Each terminal of a circuit breaker clamps a fork busbar and a wire with one screw. Heights are measured from the steady plate on which the fork lies.

- Fork: 12 mm wide, 6 mm slot, up to 2 mm thick, pressed directly by the screw.
- Plate: hole 5.3 mm. Below it a moving cage with an M5 x 0.8 thread, 4 mm long, has its top between 1.8 and 8.6 mm down.
- A copper bar lies 12.9 mm below the plate. The screw must never touch it.
- Above the plate a recess 10.4 mm in diameter ends at 5 mm, followed by a 7.4 mm bore and a wider room. From 10.2 mm up there is only a 6.5 mm screwdriver hole, and the screw may not fall out through it.
- When loose, the screw must lift at least 3.5 mm off the plate to let the fork in.
- Drivers: Z2 cross bit or 1 mm flat blade, 2 N m, which gives about 1.8 kN.

Needed: 3,000,000 a year, for indoor use.

At three million a year this is a cold-headed part with a rolled thread. I use 23MnB4, hardened, with nickel plating against corrosion.

A flange of 10 mm diameter and 1 mm thickness is part of the head. It overlaps the 6 mm fork slot by 2 mm on each side, so no loose washer is needed, and it still runs in the 10.4 mm recess. With the flange against the recess's end the screw is lifted 4 mm, enough for the fork.

The head is 7 mm in diameter and runs in the 7.4 mm bore, which the flange can't pass, so the screw stays captive. It stands 4 mm above the flange's underside, which gives depth for a cross recess of 2.9 mm and a slot 1.2 mm wide and 1.6 mm deep.

The shank is 12.7 mm long. With no fork in place it stops 0.2 mm short of the copper bar, and any longer shank would risk pressing on it. Its end is tapered to find the cage's thread.

The model, in FreeCAD:

```python
"""Terminal screw."""

import math

import FreeCAD as App
import Part
from FreeCAD import Vector

SCREW_D = 5
SCREW_PITCH = 0.8
FLANGE_D = 10
SCREW_L, FLANGE_T, HEAD_D, HEAD_H = 12.7, 1, 7, 4
CROSS, CROSS_DEEP, CONE_D, BLADE_SLOT = (5, 1), 2.9, (3.4, 2.3), (1.2, 1.6)  # for ISO 4757 Z2 bits and 1 mm blades; upright wings


def outline(corners):
    """A face from its corners; a third number rounds one."""
    points = [Vector(corner[0], 0, corner[1]) for corner in corners]
    edges = []
    first = last = None
    for i, corner in enumerate(corners):
        point = points[i]
        start = end = point
        arc = None
        if len(corner) == 3:  # rounded corners are all square
            radius = corner[2]
            back = (points[i - 1] - point).normalize()
            ahead = (points((i + 1) % len(points)) if callable(points) else points[(i + 1) % len(points)]) - point
            ahead.normalize()
            start = point + back * radius
            end = point + ahead * radius
            middle = point + (back + ahead) * (radius * (1 - math.sqrt(0.5)))
            arc = Part.Arc(start, middle, end).toShape()
        if last is None:
            first = start
        else:
            edges.append(Part.LineSegment(last, start).toShape())
        if arc:
            edges.append(arc)
        last = end
    edges.append(Part.LineSegment(last, first).toShape())
    return Part.Face(Part.Wire(edges))


def box(x0, x1, y0, y1, z0, z1):
    return Part.makeBox(x1 - x0, y1 - y0, z1 - z0, Vector(x0, y0, z0))


r, neck, floor = SCREW_D / 2, (SCREW_D - 0.65 * SCREW_PITCH) / 2, HEAD_H - CROSS_DEEP
section = [(0, -SCREW_L), (neck - 0.3, -SCREW_L), (r, 0.5 - SCREW_L), (r, -1.2), (neck, -1), (neck, 0, 0.2),
           (FLANGE_D / 2, 0, 0.2), (FLANGE_D / 2, FLANGE_T, 0.3), (HEAD_D / 2, FLANGE_T), (HEAD_D / 2, HEAD_H, 0.7),
           (CONE_D[0] / 2, HEAD_H), (CONE_D[1] / 2, floor), (0, floor)]
screw = outline(section).revolve(Vector(0, 0, 0), Vector(0, 0, 1), 360)

# cross recess and slot
length, width = CROSS
screw = screw.cut(box(-length / 2, length / 2, -width / 2, width / 2, floor, HEAD_H))
screw = screw.cut(box(-width / 2, width / 2, -length / 2, length / 2, floor, HEAD_H))
screw = screw.cut(box(-HEAD_D, HEAD_D, -BLADE_SLOT[0] / 2, BLADE_SLOT[0] / 2, HEAD_H - BLADE_SLOT[1], HEAD_H))

result = screw.removeSplitter()
Part.show(result)
```
